Below the door opening of an undercounter freezer, the cabinet's front must be closed down to the base, while air for the condenser still enters underneath. Taken from the centre line, front face and floor, the side walls' flanges leave ±273.5 mm free; two base rails stand 0.6 mm behind the front, 202 to 293 mm out on each side and 12 to 34 mm high; the cabinet floor's upturned edge stands in the same plane up to 49 mm, and the liner's rim begins at 61 mm. The door gasket's magnet closes on the part at 57.5 to 66.5 mm, M5 hinge screws pass into the rails at (±235.5, 22) and (±259.5, 22), and the lowest 24 mm between the rails stay open; it is wiped with detergent and ethanol, and 2,000 are needed yearly.

The gasket's magnet must find steel here, so the plinth is 0.6 mm DC01, laser-cut, bent and powder-coated. Floor, rails and foam back it, and it needs no thickness of its own for the hinge load.

Its upper edge lies at 65.8 mm. There it covers 8.3 mm of the 9 mm magnet band and laps the liner's rim by 4.8 mm, and adhesive tape in this lap seals the joint for foaming.

The two ends reach down to 12 mm, as low as the rails. The hinge screws pass through them in 5.5 mm holes and clamp the sheet between hinge and rail. Both ends are drilled, so the hinge can sit on either side.

Between the rails the sheet stops at 24 mm for the air. A 15 mm lip turned back there stiffens the free edge and keeps a raw edge away from fingers. A 1 mm slit at each end of the lip lets it bend without tearing the ends.

CAD program (OpenSCAD, mm):

```openscad
// Plinth.

$fn = 96;

HALF = 298.5;
SILL = 12;
SKIN = 0.6;
SKIN_R = 1.2;
FLANGE = 25;
LAP = 15;
SEAM = 0.2;
FLOOR_Z = 34;
PLINTH_Z = 24;
RAIL_X = 247.5;
RAIL_W = 91;
LINER_Z = 66;
LOWER_Z = 22;
LOWER_XS = [235.5, 259.5];
OPENING = HALF - FLANGE - SEAM;

inner = RAIL_X - RAIL_W / 2;
eps = 0.01;

function span(half, middle = 0) = [middle - half, middle + half];

function arc(centre, r, from, to, steps = $fn / 4) =
    [for (i = [0 : steps])
        let (a = from + (to - from) * i / steps)
        centre + r * [cos(a), sin(a)]];

// A box between the limits of each axis.
module block(x, y, z) {
    translate([x[0], y[0], z[0]])
        cube([x[1] - x[0], y[1] - y[0], z[1] - z[0]]);
}

// A folded section: down the front, then back under the floor.
module fold(limits, t = SKIN, r = SKIN_R) {
    bend = [r + t, PLINTH_Z + r + t];
    translate([limits[0], 0, 0])
        rotate([90, 0, 90])
            linear_extrude(limits[1] - limits[0])
                polygon(concat(
                    [[0, FLOOR_Z]],
                    arc(bend, r + t, 180, 270),
                    [[LAP, PLINTH_Z], [LAP, PLINTH_Z + t]],
                    arc(bend, r, 270, 180),
                    [[t, FLOOR_Z]]
                ));
}

module plinth() {
    difference() {
        union() {
            fold(span(inner - 1));
            block(span(OPENING), [0, SKIN], [PLINTH_Z + 2.5, LINER_Z - SEAM]);
            for (side = [0, 1])
                mirror([side, 0, 0])
                    block([inner, OPENING], [0, SKIN], [SILL, FLOOR_Z]);
        }
        for (s = [-1, 1], x = LOWER_XS)
            translate([s * x, -eps, LOWER_Z])
                rotate([-90, 0, 0])
                    cylinder(d = 5.5, h = SKIN + 2 * eps);
    }
}

plinth();
```
